A depth camera nods on top of a robot. This part joins it to the tilting yoke and also carries a hood.

Datum: the tilt axis, x forward, z up.

- The yoke's flat top is at z = 32, from x = −8 to 24, with 3.4 mm holes at x = −1 and 16, y = ±14.
- The camera weighs 970 g. Its foot, 199 mm wide, stands on this part from x = 24 to 70, with a 1/4-20 thread at x = 46. Its body starts at z = 57 and reaches back to x = −9.
- The hood's cheeks are 86 mm apart inside, and are screwed on from outside with M3 at x = −22 and −9, z = 47.
- Behind the axis lies the fixed tilt servo in its bracket: 43 mm wide, up to z = 21, back to x = −49. The head tilts 30° up and 60° down.
- Allow three times the weight for jolts.

The camera wants a flat seat and the hood two upright flanges, so this is one piece of 2 mm 5052-H32, laser-cut and bent.

The flanges are 86 mm apart outside and 21 mm high. They end at z = 53, below the camera's body. Each takes two clinch nuts, as 2 mm of sheet is too thin for a good M3 thread and no hand gets in behind.

When the head tilts up 30°, the plate's rear edge swings down to about z = 13, into the servo's space. A notch 52 mm wide, from x = −8 to the rear, lets the 43 mm bracket through.

In front, the plate is 78 mm wide and runs to x = 72, under the foot's whole depth; the foot stands out 60.5 mm past it at each side. A jolt of 29 N at the tripod screw, 30 mm ahead of the yoke's front screws, bends it with 870 / 47.5 mm³ = 18.3 MPa.

The model, in OpenSCAD:

```openscad
// Head plate. x counts from the tilt axis; z = 0 is the plate's underside, 32 above that axis.

$fn = 96;
eps = 0.01;

// clearance drills
CLEAR_3 = 3.4;
CLEAR_6 = 6.6;
SHEET = 2;  // brackets and covers; the inner bend radius equals it
SIDES = [-1, 1];  // right, left
STANDOFF_HOLE_D = 4.2;
TILT_RISE = 32;
TILT_WEB = [-8, 24];
TILT_SCREWS = [for (x = [-1, 16], s = SIDES) [x, s * 14]];
HEAD_REAR = -29;
HEAD_FRONT = 72;
HEAD_W = 86;
HEAD_FLANGE = 21;
HEAD_NOTCH = 52;
HOOD_CHEEK = -2;
HOOD_SCREWS = [[-22, 47], [-9, 47]];
TRIPOD_X = 46;

waist = HEAD_W / 2 - 2 * SHEET;
notch = HEAD_NOTCH / 2;

// Through holes, square to the XY plane.
module drill(points, d) {
    for (p = points)
        translate(p)
            cylinder(h = HEAD_W + 2, d = d, center = true);
}

// A rectangle between two pairs of coordinates, its corners rounded.
module rounded(x, y, radius) {
    translate([x[0] + radius, y[0] + radius])
        offset(r = radius)
            square([x[1] - x[0] - 2 * radius, y[1] - y[0] - 2 * radius]);
}

// The section of a bent sheet, closed above the height of its legs.
module folded(inside, height, t = SHEET, radius = SHEET) {
    difference() {
        rounded([-inside / 2 - t, inside / 2 + t], [0, height + 2 * (t + radius)], radius + t);
        rounded([-inside / 2, inside / 2], [t, height + t + 2 * radius], radius);
    }
}

// The side view of the legs, their upper corners rounded.
module legs(radius = 3) {
    hull() {
        translate([HEAD_REAR, -1])
            square([HOOD_CHEEK - HEAD_REAR, 1]);
        for (x = [HEAD_REAR + radius, HOOD_CHEEK - radius])
            translate([x, HEAD_FLANGE - radius])
                circle(radius);
    }
}

// A U along x: its web lies on z = 0, its legs rise at both sides and are trimmed to their side view.
module channel(inside) {
    intersection() {
        translate([HEAD_REAR - 1, 0, 0])
            rotate([90, 0, 90])
                linear_extrude(HOOD_CHEEK - HEAD_REAR + 2)
                    folded(inside, HEAD_FLANGE);
        rotate([90, 0, 0])
            linear_extrude(2 * inside, center = true)
                legs();
    }
}

module front(radius = 8) {
    linear_extrude(SHEET)
        hull() {
            translate([HOOD_CHEEK - eps, -waist])
                square([1, 2 * waist]);
            for (s = SIDES)
                translate([HEAD_FRONT - radius, s * (waist - radius)])
                    circle(radius);
        }
}

difference() {
    union() {
        channel(HEAD_W - 2 * SHEET);
        front();
    }
    translate([0, 0, -eps])
        linear_extrude(SHEET + 2 * eps)
            rounded([HEAD_REAR - 5, TILT_WEB[0]], [-notch, notch], 3);
    drill(TILT_SCREWS, CLEAR_3);
    drill([[TRIPOD_X, 0]], CLEAR_6);
    rotate([90, 0, 0])
        drill([for (p = HOOD_SCREWS) [p[0], p[1] - TILT_RISE]], STANDOFF_HOLE_D);
}
```
